Design the output member of a hobby servo: it takes the last gear stage to the horn. On its axis, with z from the lower thrust seat, it turns on a 5.28 mm glass-filled nylon boss up to z 2.9 and in a 6 mm bronze bush at z 9.9 to 12.4. A 12-tooth glass-filled nylon pinion, module 0.5, 25°, 11 mm away at z 2.0 to 6.8, drives it at 12:32; above that pinion is a wheel of 7.3 mm radius. The horn needs 25 teeth, 5.9 mm across and 3.6 mm long, ending at z 16.9, and a 2.4 mm screw hole. A 2.5 mm sensor shaft with flats 1.6 mm apart comes up to z 7.7. Fixed stops hang down to z 7.0 from 4.8 mm radius outwards and must catch it 95° each way. Side walls are 8.8 mm from the axis. Stall is 0.42 N·m with 42 N sideways at the horn, at -20 to 60 °C; 200,000 a year.

Wheel, shaft, spline, sensor drive and stop lug are one acetal moulding, so spline and sensor slot cannot slip against each other. Acetal runs well against bronze. The fibres in glass-filled nylon wear it, so the boss and the pinion mesh need the silicone grease of the gear train.

The 32-tooth wheel is 4.3 mm wide and reaches 8.5 mm radius, nearly filling the room. Its web is cored to 1.4 mm to avoid a thick section. The hub above has 3.52 mm radius, because the neighbouring wheel comes within 3.7 mm of the axis.

The journal is 5.92 mm. Its 0.08 mm of play covers 0.04 mm of moulding scatter and about 0.026 mm of growth from 20 to 60 °C. The lower bore is 5.4 mm, with 0.12 mm of play.

The sensor slot grips the flats by 0.02 mm but is 0.3 mm free along them, so the slot does not force the shaft sideways in that direction. A 2.4 mm wide lug reaches 7 mm radius and z 9.1, overlapping the stops by 2.1 mm in height.

The model, in build123d:

```python
"""Output gear. Its lower face lies on z = 0, 0.05 mm above the thrust seat.

Constants ending in _Z are heights above the underside of the servo, where this face stands at OUTPUT_Z.
"""

import math
from collections import namedtuple
from build123d import *

DRAFT = 0.5
LEAD_IN = 0.3
EDGE_R = 0.5
Mesh = namedtuple("Mesh", "module pressure_angle pinion wheel shift width pinion_thinning wheel_thinning")
MESH_4 = Mesh(0.5, 25, 12, 32, 0.05, 4.3, 0.12, -0.04)
THRUST, END_PLAY = 0.05, 0.2
OUTPUT_Z = 24.05
SPLINE_TEETH, SPLINE_D, SPLINE_ROOT_D, SPLINE_H, SPLINE_TOP_Z = 25, 5.9, 5.3, 3.6, 40.9
HORN_HOLE_D, HORN_HOLE_L = 2.4, 7.2
BUSH_BORE_D = 6
BUSH_Z = 33.9
LOWER_BORE_D = 5.4
UPPER_RUN = 0.08
JOURNAL_D = BUSH_BORE_D - UPPER_RUN
HUB_R, LOWER_HUB_R, HUB_TOP_Z = 3.52, 3.9, BUSH_Z - END_PLAY + THRUST
WHEEL_Z, WEB_T, WHEEL_RIM_R = 26, 1.4, 6.1
LUG_W, LUG_R, LUG_TOP_Z = 2.4, 7, 33.1
KEY_Z, KEY_TOP_Z, KEY_GRIP, KEY_FLOAT = 29.3, 32.3, 0.02, 0.3  # the slot grips the potentiometer's flats and is free along them
BOSS_TOP_Z = 26.9
POT_SHAFT_D = 2.5
POT_FLATS = 1.6
ON_BASE = (Align.CENTER, Align.CENTER, Align.MIN)
UNDER_TOP = (Align.CENTER, Align.CENTER, Align.MAX)


def level(z):
    return Plane.XY.offset(z)


def polar(radius, angle):
    return radius * math.cos(angle), radius * math.sin(angle)


def tooth_outline(module, pressure_angle, teeth, shift, thinning, z, turn):
    """Involute spur teeth with round roots at height z; the first tooth is turned by `turn` pitches from +x."""
    alpha, pitch = math.radians(pressure_angle), 2 * math.pi / teeth
    base = module * teeth / 2 * math.cos(alpha)
    tip, root = module * (teeth / 2 + 1 + shift), module * (teeth / 2 - 1.25 + shift)
    start = max(base, root + 0.3 * module)
    radii = (start, (start + tip) / 2, tip)

    def half_angle(radius):
        angle = math.acos(base / radius)
        return (math.pi / 2 + 2 * shift * math.tan(alpha) - thinning) / teeth + math.tan(alpha) - alpha - math.tan(angle) + angle

    rising, falling = [polar(r, -half_angle(r)) for r in radii], [polar(r, half_angle(r)) for r in reversed(radii)]
    with BuildLine() as tooth:
        ThreePointArc(*rising)
        ThreePointArc(rising[-1], (tip, 0), falling[0])
        ThreePointArc(*falling)
        ThreePointArc(falling[-1], polar(root, pitch / 2), polar(start, pitch - half_angle(start)))
    with BuildSketch(level(z)) as outline:
        add(Face(Wire([edge.rotate(Axis.Z, (k + turn) * 360 / teeth) for k in range(teeth) for edge in tooth.edges()])))
    return outline.sketch


def wheel_outline(mesh, z):
    return tooth_outline(mesh.module, mesh.pressure_angle, mesh.wheel, -mesh.shift, mesh.wheel_thinning, z, 0)


def drafted(radius, height, angle=DRAFT):
    """What is left of a radius after this height of draft."""
    return radius - height * math.tan(math.radians(angle))


wheel_z, hub_top, spline_top = WHEEL_Z - OUTPUT_Z, HUB_TOP_Z - OUTPUT_Z, SPLINE_TOP_Z - OUTPUT_Z
web_top, bearing_l = wheel_z + WEB_T, BOSS_TOP_Z + 0.3 - OUTPUT_Z
pitch = 2 * math.pi / SPLINE_TEETH
with BuildPart() as gear:
    # spline and journal
    with BuildSketch(level(spline_top - SPLINE_H)):
        flanks = ((SPLINE_ROOT_D, -0.42), (SPLINE_D, -0.1), (SPLINE_D, 0.1), (SPLINE_ROOT_D, 0.42))
        Polygon(*[polar(d / 2, (k + part) * pitch) for k in range(SPLINE_TEETH) for d, part in flanks], align=None)
    extrude(amount=SPLINE_H)
    with BuildSketch(Plane.XZ):
        Polygon((SPLINE_ROOT_D / 2 + 0.05, spline_top), (SPLINE_D / 2 + 0.05, spline_top - LEAD_IN), (SPLINE_D / 2 + 0.05, spline_top), align=None)
    revolve(axis=Axis.Z, mode=Mode.SUBTRACT)
    with Locations((0, 0, hub_top)):
        Cylinder(JOURNAL_D / 2, spline_top - SPLINE_H - hub_top, align=ON_BASE)
    # wheel with a cored web, hubs and stop lug
    extrude(wheel_outline(MESH_4, wheel_z), amount=MESH_4.width)
    with Locations((0, 0, web_top)):
        Cone(WHEEL_RIM_R, drafted(WHEEL_RIM_R, WEB_T - MESH_4.width, 1), MESH_4.width - WEB_T, align=ON_BASE, mode=Mode.SUBTRACT)
        Cone(HUB_R, drafted(HUB_R, hub_top - web_top), hub_top - web_top, align=ON_BASE)
    Cylinder(LOWER_HUB_R, wheel_z, align=ON_BASE)
    rounds = gear.edges().filter_by(GeomType.CIRCLE).filter_by_position(Axis.Z, wheel_z - 0.01, web_top + 0.01)
    fillet([edge for edge in rounds if edge.is_closed], EDGE_R)
    with BuildSketch(level(web_top)):
        Rectangle(LUG_R, LUG_W, align=(Align.MAX, Align.CENTER))
    extrude(amount=LUG_TOP_Z - OUTPUT_Z - web_top, taper=DRAFT)
    # bearing on the deck boss, slot for the potentiometer's flats with a long lead-in, hole for the horn screw
    Cylinder(LOWER_BORE_D / 2, bearing_l, align=ON_BASE, mode=Mode.SUBTRACT)
    Cone(LOWER_BORE_D / 2 + LEAD_IN, LOWER_BORE_D / 2, LEAD_IN, align=ON_BASE, mode=Mode.SUBTRACT)
    with BuildSketch(Plane.YZ):
        grip = (POT_FLATS - KEY_GRIP) / 2
        side = [(grip + LEAD_IN, bearing_l), (grip, KEY_Z - OUTPUT_Z), (grip, KEY_TOP_Z - OUTPUT_Z)]
        Polygon(*side, *[(-y, z) for y, z in reversed(side)], align=None)
    extrude(amount=(POT_SHAFT_D + KEY_FLOAT) / 2, both=True, mode=Mode.SUBTRACT)
    with Locations((0, 0, spline_top)):
        Cylinder(HORN_HOLE_D / 2, HORN_HOLE_L, align=UNDER_TOP, mode=Mode.SUBTRACT)
        Cone(HORN_HOLE_D / 2, HORN_HOLE_D / 2 + LEAD_IN, LEAD_IN, align=UNDER_TOP, mode=Mode.SUBTRACT)

result = gear.part
```
